Output shaft of a swinging-vane air motor; 3,000 a year. Positions run from mid-chamber, positive toward the load.

- Chamber: 28 mm bore, 20 long. The shaft carries one vane there, to be covered in rubber: 4 mm thick over the vane, 10 mm diameter over the hub, widening to 13 mm over the last 2.5 mm at each end. Air up to 0.7 MPa, proof 1.05.
- O-rings 7.5 × 1.5 sit in 10.2 mm housing bores, from each end wall to 11.9. A back-up ring, 7.9 mm bore and 0.5 thick, lies between the rear one and the rear bearing.
- Rear bearing, 6 mm bore: −12.4 to −15.4, fixed on the shaft.
- Front bearing, 10 mm bore: 13.3 to 21.3; the shaft must slide in it. Reaction up to 1,450 N.
- A lever with an 8 mm bore, chamfered 0.5 mm at its mouth, starts at 21.8. A clamp 4.6 wide presses on the shaft at 31.5, facing 95° anticlockwise from the vane as seen from the load, and transmits 0.97 N m.
- Rear end: 6 mm f7 with a flat, ending at −26.

A blade on one side of a slender shaft would waste most of a bar, so I cast it in 420 stainless. This hardens to 45 HRC for journals that are ground between centres.

The blade is 2.2 mm thick and 16 mm long, which leaves room for rubber all round. At 0.7 MPa the air's moment at its root is 0.7 × 9 × 20 × 5.5 = 693 N mm, or 54 MPa; at proof it is 81 MPa. Two 3 mm holes let the rubber join through the blade.

The O-ring grooves are 7.7 mm in diameter, which squeezes the cord from 1.5 to 1.25 mm. The front journal is 9.995 mm and slides; the rear one is 6.005 mm and grips.

The 8 mm nose has a flat 1 mm deep and 9.5 mm long for the clamp. At the shoulder where the nose begins, 1,450 N acting 4.4 mm away bends it to about 127 MPa; a 0.4 mm fillet eases that corner.

The part in FreeCAD (millimetres):

```python
"""Vane shaft, with its origin at mid-chamber.

chamber_z, split_z, lever_z and nose_z are measured from a face of the housing that lies 7 mm nearer the load.
"""

import math
import FreeCAD as App
import Part
from FreeCAD import Vector

edge_break = 0.3
edge = ("C", edge_break)
lead_in = ("C", 0.5)
swing = 180
trim = 5  # each end, each way
collar_len = 3.5
housing_exposed = 18.5
housing_sunk = 2  # pilot depth in the collar
boss_len = 1.5
tight = 0.01  # interference of a pressed bearing ring or pin
joint_z = housing_sunk - collar_len
joint_recess_depth = 1.5
joint_lip = joint_recess_depth + 0.04  # it seats before the joint face does, so that the bore has no gap under the vane
split_z = joint_z + joint_recess_depth
rear_z = split_z - joint_lip
bore_d, chamber_len, chamber_corner = 28, 20, 1.5
chamber_z = -7
half_chamber = chamber_len / 2
shaft_bearing = (6, 7, 8.6, 10, 3)  # MR106, behind the chamber
front_bearing = (10, 15.1, 22.6, 26, 8)  # 6000: takes up to 1450 N, static rating 1960 N
shaft_d, _, _, _, seat_len = shaft_bearing
front_shaft_d = front_bearing[0]
journal_d = shaft_d + tight / 2  # k5
front_journal_d = front_shaft_d - tight / 2  # h5: it slides in its bearing, so that the seals centre the vane between the end walls
end_float = 0.1  # between the shaft's shoulder and the lever, until the lever is clamped
gland_depth, gland_len = 1.25, 1.9
gland_bore = 10.2  # as coated, it lets the rear bearing and the front journal through
gland_d = gland_bore - 2 * gland_depth
backup_t = 0.5
gland_end = half_chamber + gland_len
journal_start = gland_end + backup_t
journal_end = journal_start + seat_len
tail_len, tail_flat_len, tail_flat_depth = 9.5, 6.5, 0.8
shaft_end_d = shaft_d - 0.02
centre_d, centre_angle = 1.6, 60
nose_d, nose_z, nose_flat_len, nose_flat_depth, nose_root = 8, 31, 9.5, 1, 0.4
core_d, flange_d, flange_len = 8, 9.8, 0.5  # steel hub inside the rubber
blade_t, blade_inset, blade_key_d, blade_key_pitch = 2.2, 2, 3, 8  # steel blade inside the rubber
skirt_len = 2.5
lever_z = 14.8
clamp_angle = 180 - (swing / 2 - trim)  # from the vane: at the end of the shortest swing the clamp faces the opening in the housing through which it is reached


def pair(pitch):
    return (-pitch / 2, pitch / 2)


rear_len = housing_exposed + housing_sunk
rear_chamber_z = chamber_z - rear_z
shaft_tail = rear_chamber_z + rear_len + boss_len + tail_len
shaft_nose = nose_z - chamber_z
shaft_shoulder = lever_z - end_float - chamber_z
tail_outline = [(shaft_end_d / 2, -shaft_tail, edge), (shaft_end_d / 2, -journal_end - 0.4), (journal_d / 2, -journal_end - 0.2), (journal_d / 2, -journal_start),
                (gland_d / 2, -journal_start, ("C", 0.4)), (gland_d / 2, -half_chamber)]
nose_outline = [((nose_d - tight) / 2, shaft_nose, lead_in), ((nose_d - tight) / 2, shaft_shoulder, ("R", nose_root)), (front_journal_d / 2, shaft_shoulder, edge),
                (front_journal_d / 2, gland_end), (gland_d / 2, gland_end), (gland_d / 2, half_chamber)]
core_end = [(core_d / 2, half_chamber - skirt_len), (flange_d / 2, half_chamber - flange_len), (flange_d / 2, half_chamber), (0, half_chamber)]
nose_flat_r = nose_d / 2 - nose_flat_depth


def half_section(outline):
    """The face of a turned outline, in the XZ plane. Its chamfered and rounded corners are square."""
    points = [Vector(corner[0], 0, corner[1]) for corner in outline]
    ends = []
    for i, corner in enumerate(outline):
        p = points[i]
        size = corner[2][1] if len(corner) == 3 else 0
        before = (points[i - 1] - p).normalize() * size
        after = (points[(i + 1) % len(points)] - p).normalize() * size
        ends.append((p + before, p + after))
    edges = []
    for i, corner in enumerate(outline):
        start, end = ends[i]
        edges.append(Part.LineSegment(ends[i - 1][1], start).toShape())
        if len(corner) == 3:
            kind, size = corner[2]
            if kind == "C":
                edges.append(Part.LineSegment(start, end).toShape())
            else:
                centre = start + end - points[i]
                middle = centre + (points[i] - centre).normalize() * size
                edges.append(Part.Arc(start, middle, end).toShape())
    return Part.Face(Part.Wire(edges))


def turned(outline):
    """The solid of a half section turned about the shaft's axis."""
    return half_section(outline).revolve(Vector(0, 0, 0), Vector(0, 0, 1), 360)


def chamber_outline(inner, grow):
    """The chamber's half section from a radius outward, grown or shrunk on its three walls."""
    r, z, corner = bore_d / 2 + grow, half_chamber + grow, ("R", max(chamber_corner + grow, 0.8))
    return [(inner, -z), (r, -z, corner), (r, z, corner), (inner, z)]


def both_ends(end):
    """Half an outline, joined to its mirror image across the first axis."""
    return [*[(r, -z) for r, z in end[::-1]], *end]


def vane_core():
    """The steel hub and blade that the rubber is bonded to, as cast."""
    section = half_section(chamber_outline(0, -blade_inset))
    blade = section.translated(Vector(0, -blade_t / 2, 0)).extrude(Vector(0, blade_t, 0))
    key_x = (core_d + bore_d) / 4 - blade_inset / 2
    for z in pair(blade_key_pitch):
        blade = blade.cut(Part.makeCylinder(blade_key_d / 2, 2 * blade_t, Vector(key_x, -blade_t, z), Vector(0, 1, 0)))
    return blade.fuse(turned(both_ends(core_end))).removeSplitter()


centres = True

centre_depth = centre_d / 2 / math.tan(math.radians(centre_angle / 2))
shaft = vane_core()
for outline, way in ((nose_outline, 1), (tail_outline, -1)):
    end = outline[0][1]
    tip = [(0, end - way * centre_depth), (centre_d / 2, end)] if centres else [(0, end)]
    shaft = shaft.fuse(turned([*tip, *outline, (0, way * half_chamber)])).removeSplitter()

tail_flat = Part.makeBox(shaft_d, shaft_d, tail_flat_len, Vector(shaft_d / 2 - tail_flat_depth, -shaft_d / 2, -shaft_tail))
nose_flat = Part.makeBox(nose_d, nose_d, 2 * nose_flat_len, Vector(nose_flat_r, -nose_d / 2, shaft_nose - nose_flat_len))
nose_flat = nose_flat.rotated(Vector(0, 0, 0), Vector(0, 0, 1), clamp_angle)
shaft = shaft.cut(tail_flat).cut(nose_flat)

result = shaft
Part.show(result)
```
